Two lids on a survey drone are each held at one end by a small spring catch, held back by a thumb to put the lid on or lift it off, and springing shut when let go; this is its moving piece, 3,000 a year. Measured back from the lid's edge and down from its outer face, it runs in a trough 4 mm wide with its floor at 11 mm depth and its end wall 26 mm back, is retained by a 2 mm cross pin 10.5 mm back and 5.5 mm deep, and is pushed outward by a spring 3.7 mm across and 13 mm long as fitted, 9 mm deep, with 3.4 N. It must catch under a fixed plate that starts 1.6 mm beyond the edge with its underside 7.4 mm deep, draw clear in 5 mm of travel, and hold 12 N of lift from a parachute's spring, in dust and sun.

Dust and a dry trough call for a plastic that slides without grease, so I choose acetal. Plain acetal chalks and cracks in the sun, so it must be a black, UV-stabilised grade. The piece is a flat profile 3.6 mm thick, which leaves 0.4 mm in the trough, and it moulds in a simple tool parted on its middle plane.

The nose reaches 4.8 mm past the lid's edge and overlaps the plate by 3.2 mm, of which 1.8 mm is flat. Drawn back 5 mm, it clears. Its upper corner is ramped, so it still finds the plate if the lid stands up to 0.8 mm high. Pressing the lid down doesn't push the slider back: the nose's flat underside reaches 2.5 mm past the edge, 0.9 mm beyond the plate's start, so the thumb must hold it back until the lid is down. The 12 N acts about 3 mm from the nose's root, which is 3.4 mm deep. That makes 36 N mm on 6.9 mm³, or 5 MPa, far below what acetal bears.

A slot 7 mm long round the 2 mm pin gives the 5 mm of travel and both end stops. The spring pushes on a step 13 mm back, and the body carries on above the spring and covers more than half of it. A thumb lug stands 7 mm above the lid.

The part in FreeCAD (millimetres):

```python
"""Latch slider. The ramp on its nose finds the keeper even if the hatch stands a little high."""

import FreeCAD as App
import Part
from FreeCAD import Vector

LATCH_H = 13
LATCH_TRAVEL = 5
LATCH_PIN = (-10.5, -5.5)
LATCH_PIN_D = 2
SLIDER_L = 13
SLIDER_T = 3.6

floor = -LATCH_H + 2.1
outline = [(-SLIDER_L, floor), (2.5, floor), (4.8, -9.3), (4.8, -8.3), (3.4, -7.5), (-0.5, -7.5), (-0.5, 1), (-8, 1.5), (-10, 7), (-14, 7), (-16, 1.5),
           (-20.5, 0.5), (-20.5, -6.9), (-SLIDER_L, -6.9)]
points = [Vector(x, -SLIDER_T / 2, z) for x, z in outline]
slider = Part.Face(Part.makePolygon(points + points[:1])).extrude(Vector(0, SLIDER_T, 0))

# slot for the pin, with round ends
slot_r = (LATCH_PIN_D + 0.4) / 2
slot_x = LATCH_PIN[0] + LATCH_TRAVEL / 2
slot_half = (LATCH_TRAVEL + LATCH_PIN_D) / 2
x1 = slot_x - slot_half + slot_r
x2 = slot_x + slot_half - slot_r
z1 = LATCH_PIN[1] - slot_r
z2 = LATCH_PIN[1] + slot_r
y = -SLIDER_T / 2 - 1
slot = Part.Wire([
    Part.LineSegment(Vector(x1, y, z1), Vector(x2, y, z1)).toShape(),
    Part.Arc(Vector(x2, y, z1), Vector(x2 + slot_r, y, LATCH_PIN[1]), Vector(x2, y, z2)).toShape(),
    Part.LineSegment(Vector(x2, y, z2), Vector(x1, y, z2)).toShape(),
    Part.Arc(Vector(x1, y, z2), Vector(x1 - slot_r, y, LATCH_PIN[1]), Vector(x1, y, z1)).toShape(),
])
slider = slider.cut(Part.Face(slot).extrude(Vector(0, SLIDER_T + 2, 0)))

result = slider
Part.show(result)
```
